The last joint of a robot arm turns its tool through a flat strain wave gear, and a rotating housing must join that gear's rigid ring to the output bearing. With heights from the motor's flange face toward the tool, the fixed wrist ends at 5; a retaining ring with an M60 × 0.75 thread, 5 mm thick, clamps the bearing's outer ring, 51 mm across, which lies from 13.5 to 18.5; a fixed 45 mm nut and the gear's 43.3 mm cup turn relative to the housing inside it; and the rigid ring, 60 mm across, starts at 29.5 with eight M3 screws on a 54 mm circle. Ring and bearing must run true to 0.02 mm under 8 N m of twist and up to 35 N m of tilting; 20 are needed each year.

True running decides the process: a turned ring of 6061, with the seat for the gear back-bored in the same chucking as the bearing's seat.

The bearing's seat is 4.7 mm deep for a 5 mm bearing. It stands 0.3 mm out, so the retaining ring clamps the bearing and doesn't stop on the housing. A relief behind the thread lets the tool run out.

Beyond the bearing the bore narrows to 47 mm. That gives the bearing a shoulder and clears the 45 mm nut by 1 mm all round. The gear's ring sits 1.5 mm deep in a 60 mm seat, enough to centre it. Its eight M3 threads have 2 mm of metal inside and 3.5 mm outside.

An outer diameter of 64 mm leaves 2 mm round the M60 thread. The lower edge is at 5.5, 0.5 mm off the fixed wrist.

The part in FreeCAD (millimetres):

```python
"""Tool drum."""

import math
import FreeCAD as App
import Part
from FreeCAD import Vector

LEAD_IN, BREAK = 0.5, 0.3
PITCH = {3: 0.5}
CORE = {3: 2.5}
PROUD = 0.3             # the output bearing stands out of its bore, so that the retaining ring bears on it alone
EIGHTHS = tuple(22.5 + 45 * k for k in range(8))


class WRIST:
    """A drive's sizes, with the stations that follow from them. z = 0 is the motor flange's face, +z points to the gear."""
    ring_d, ring_r, ring_screw, ring_angles = 60, 27, 3, EIGHTHS
    bearing_d, bearing_width, bearing_at = 51, 5, 13.5
    retainer_d, retainer_pitch, retainer_t = 60, 0.75, 5
    cup_seat, cup_length, ring_t = 22, 12.5, 5
    nut_at = bearing_at + bearing_width
    retainer_at = bearing_at - retainer_t
    gear_end = cup_seat + cup_length
    ring_at = gear_end - ring_t


SPLIT = 0.5             # gap between the fixed wrist and the drum
DRUM_D = 64
ROLL_SINK = 5           # the roll motor's flange lies that far below the body's front
RING_RECESS = 1.5
RING_GRIP = 5.1
DRUM_WAY = 47


def polar(r, angles):
    return [(r * math.cos(math.radians(a)), r * math.sin(math.radians(a))) for a in angles]


def chamfered(outline):
    """The points of a closed outline whose corners are (d, z) or (d, z, chamfer)."""
    points = [Vector(p[0] / 2, 0, p[1]) for p in outline]
    cut = []
    for k, (p, given) in enumerate(zip(points, outline)):
        if len(given) > 2:
            for q in (points[k - 1], points[(k + 1) % len(points)]):
                cut.append(p + (q - p).normalize() * given[2])
        else:
            cut.append(p)
    return cut


def section(outside, inside):
    """Half section of a turned piece, from its outer and inner contours, both with z rising."""
    points = chamfered(outside + inside[::-1])
    return Part.Face(Part.makePolygon(points + points[:1]))


def tap_depth(d, grip):
    return grip + 2 * PITCH[d]


def core_depth(d, depth):
    return depth + 2 * PITCH[d]


def retainer_relief(s):
    """From and to of the relief behind the retaining ring's thread."""
    return s.bearing_at + PROUD - 2 * s.retainer_pitch, s.bearing_at + PROUD


def bearing_mouth(s, z):
    """Inner contour of an output housing from z: thread for the retaining ring, its relief, and the mouth of the bearing's seat."""
    relief, (low, high) = s.retainer_d + 0.4, retainer_relief(s)
    return [(s.retainer_d, z), (s.retainer_d, low), (relief, low), (relief, high), (s.bearing_d, high, BREAK)]


DRUM_END = WRIST.ring_at + RING_RECESS          # in the drive's coordinates: outer face of the drum


def ring_screw_holes(z, grip=RING_GRIP):
    """Tapped holes down from z. Threads are plain, at their major diameter."""
    d = WRIST.ring_screw
    depth = tap_depth(d, grip)
    holes = []
    for x, y in polar(WRIST.ring_r, WRIST.ring_angles):
        top = Vector(x, y, z)
        holes.append(Part.makeCylinder(d / 2, depth, top, Vector(0, 0, -1)))
        holes.append(Part.makeCylinder(CORE[d] / 2, core_depth(d, depth), top, Vector(0, 0, -1)))
    return holes


def drum_inside():
    """Inner contour of the tool drum: retaining ring, bearing, web, and the seat where the gear's ring is bedded on flange sealant."""
    s = WRIST
    return [*bearing_mouth(s, s.retainer_at - LEAD_IN), (s.bearing_d, s.nut_at), (DRUM_WAY, s.nut_at), (DRUM_WAY, s.ring_at), (s.ring_d, s.ring_at), (s.ring_d, DRUM_END)]


def tool_drum_contours():
    inside, skirt, low = drum_inside(), WRIST.retainer_d + 0.4, ROLL_SINK + SPLIT
    return [(DRUM_D, low, BREAK), (DRUM_D, DRUM_END, BREAK)], [(skirt, low), (skirt, inside[0][1]), *inside]


drum = section(*tool_drum_contours()).revolve(Vector(0, 0, 0), Vector(0, 0, 1), 360)
drum = drum.cut(ring_screw_holes(WRIST.ring_at))

result = drum
Part.show(result)
```
